A rigid thimble slips off a finger or hurts it, so the index thimble of a haptic device needs a lining over the nail and down both sides.

- Thimble opening: 19 mm wide, with a flat top and 8 mm corner radii. It is 14.5 mm long along the finger.
- A mortise breaks through the opening's top, in a window 5.3 mm wide and 10.3 mm long. The tenon in it ends 0.3 mm above the opening, and has to come out when thimbles are changed.
- Finger: 15 to 17 mm wide.
- A sliding pad under the fingertip is clamped where it presses the finger up into the lining. It can rise to 10.5 mm below the opening's top. The lining must stay clear of it.
- The fingertip's underside stays unlined, since it has to feel the push.
- It is worn against skin for whole sessions, and will be renewed from time to time.
- Ten a year, plus spares.

The lining has to give, because one thimble serves fingers of 15 to 17 mm. Foam 2 mm thick brings the 19 mm opening down to 15 mm. The narrowest finger just touches it at the sides, and the widest squeezes it by 1 mm a side. The sides alone don't hold a narrow finger: the grip that keeps the thimble on comes from the pad, which presses the finger up into the foam.

A moulded lining would need a tool. A strip cut from sheet by laser doesn't, and it bends easily round the 8 mm corners, where it is glued in. The middle 10 mm of the strip stays free of glue, which would run into the mortise and bond the tenon. That leaves 2 mm on each side of the window for glue that is pressed out. Measured along its middle the strip is about 29 mm long.

In place it forms an arch that ends 10 mm below the opening's top, 0.5 mm short of the pad's highest position. It covers 10 mm of the thimble's 14.5 mm length.

The part in CadQuery (millimetres):

```python
"""Index liner, drawn bent as it lies in the thimble.

x runs down from the thimble's outside top, 4.5 mm above the opening's top; z runs along the finger to its tip, from the liner's rear end.
"""

import cadquery as cq

THIMBLE_TOP = 4.5
BORE = {"index": 19, "thumb": 22}
BORE_R = {"index": 8, "thumb": 6}
LINER_T, LINER_L, LINER_END = 2, 10, 14.5
digit = "index"


def arch(inset):
    top = THIMBLE_TOP + inset
    return (
        cq.Workplane("XY", origin=(top, 0, 0))
        .box(LINER_END - top, BORE[digit] - 2 * inset, LINER_L, centered=(False, True, False))
        .edges("|Z and <X")
        .fillet(BORE_R[digit] - inset)
    )


result = arch(0).cut(arch(LINER_T))
```
